- Sits under the coil spring of a captive screw on a server CPU cooler and passes the spring's force to a soft copper rim.
- All on the screw's axis: shank 6 across; spring 10.4 outside and 7.0 inside; hole in the copper rim 7.0.
- Spring force: 125 N in service. It reaches 165 N if someone pushes the loose screw right down.
- At that point a 6.6 step on the shank must land on this part and stop, to spare the spring.
- Room: the rim's edge is 6.2 from the axis on one side, and cooling fins begin 6.8 away on the other.
- Dry indoor air.
- Four per cooler, 120,000 a year.

Without a washer, the spring's inner edge would sit right on the rim of the 7.0 hole and dig into the copper. A flat ring bridges that edge.

The bore is 6.2. It slides on the 6 mm shank with 0.1 all round, and is still small enough to catch the 6.6 step. The outside matches the spring at 10.4, which supports the whole coil and stays 1 inside the rim's edge.

On the copper it bears on pi/4 x (10.4² - 7²) = 46 mm². That is 2.7 MPa in service and 3.6 at the stop, low even for soft copper.

Mild steel DC01, 1 thick, is enough, and the ring is 2.1 wide, which a compound die cuts without trouble. Tumbling removes the burrs that would scratch the copper, and nickel plating keeps off rust.

The model, in OpenSCAD:

```openscad
// Side washer.

$fn = 96;

eps = 0.01;

WASHER_T = 1;
WASHER_BORE = 6.2;
outer = 10.4;
bore = WASHER_BORE;
high = WASHER_T;

difference() {
    cylinder(d = outer, h = high);
    translate([0, 0, -eps])
        cylinder(d = bore, h = high + 2 * eps);
}
```
